The operator of this 800 mm mower often stands behind it, so the back of the deck needs a wall between that person and the blades. The deck is a 4 mm steel plate whose rear edge is an arc of 650 mm radius, 860 mm wide over folded side walls 4 mm thick, and the blade tips pass 75 mm inside the arc at its middle. Below the deck's upper face, the blades' cutting edges lie at 89 mm when at rest, and a 5 mm rubber skirt is bolted to the wall's outside by 18 M6 bolts, 15 mm down and 4.6 degrees apart on the arc. Stones will hit it at speed. One per machine, 300 a year.

Rubber alone would not stop a stone or a piece of blade, so the wall itself is steel: 4 mm S235, the deck's own thickness, which welds to it evenly.

It sits under the deck plate with its outer face on the 650 mm arc, so the skirt lies flush against both. From there it reaches 96 mm below the deck's upper face, 7 mm lower than the blade edges at rest, which closes the level path to the rear. A stone that is struck low or thrown downward can still pass under it, and there only the rubber skirt is in its way, which hangs 30 mm lower. It spans 41 degrees each side of the middle and ends within 3 mm of the side walls.

The blank is a plain strip 92 mm high and about 930 mm long. The laser cuts its 18 holes in the flat, and plate rolls give the curve. The holes are 7 mm, which allows for small errors in rolling. How well it stops thrown stones is still to be tested.

CAD program (CadQuery, mm):

```python
"""Rear rim. The arc's centre is the origin; the wall is drawn toward -y, the side that faces the rear on the machine."""

import math
import cadquery as cq

def sin(a): return math.sin(math.radians(a))


def cos(a): return math.cos(math.radians(a))


PLATE = 4
DECK_R = 650
DECK_WALL_H = 96
RIM_ARC = 41
SKIRT_BOLT_DROP = 15
SKIRT_BOLT_ANGLES = [4.6 * (k - 8.5) for k in range(18)]


def on_arc(angle, radius):
    """A point on the wall's arc, at an angle from its middle."""
    return (radius * sin(angle), -radius * cos(angle))


def round_front(angle, radius, z):
    """A place on the wall's arc, at an angle from its middle; its normal points outward."""
    return cq.Plane(
        origin=(*on_arc(angle, radius), z),
        xDir=(cos(angle), sin(angle), 0),
        normal=(sin(angle), -cos(angle), 0),
    )


def make_band(radius, t, top, high, arc, hole):
    """A rolled band with the skirt's bolt holes; z = 0 is the deck's top."""
    band = (
        cq.Workplane("XY", origin=(0, 0, top - high))
        .moveTo(*on_arc(-arc, radius))
        .threePointArc(on_arc(0, radius), on_arc(arc, radius))
        .lineTo(*on_arc(arc, radius + t))
        .threePointArc(on_arc(0, radius + t), on_arc(-arc, radius + t))
        .close()
        .extrude(high)
    )
    for a in SKIRT_BOLT_ANGLES:
        band = band.cut(
            cq.Workplane(round_front(a, radius, -SKIRT_BOLT_DROP)).circle(hole / 2).extrude(2 * t, both=True)
        )
    return band


REAR_RIM_BAND = (DECK_R - PLATE, PLATE, -PLATE, DECK_WALL_H - PLATE, RIM_ARC, 7)  # steel between the blades and whoever stands at the controls

result = make_band(*REAR_RIM_BAND)
```
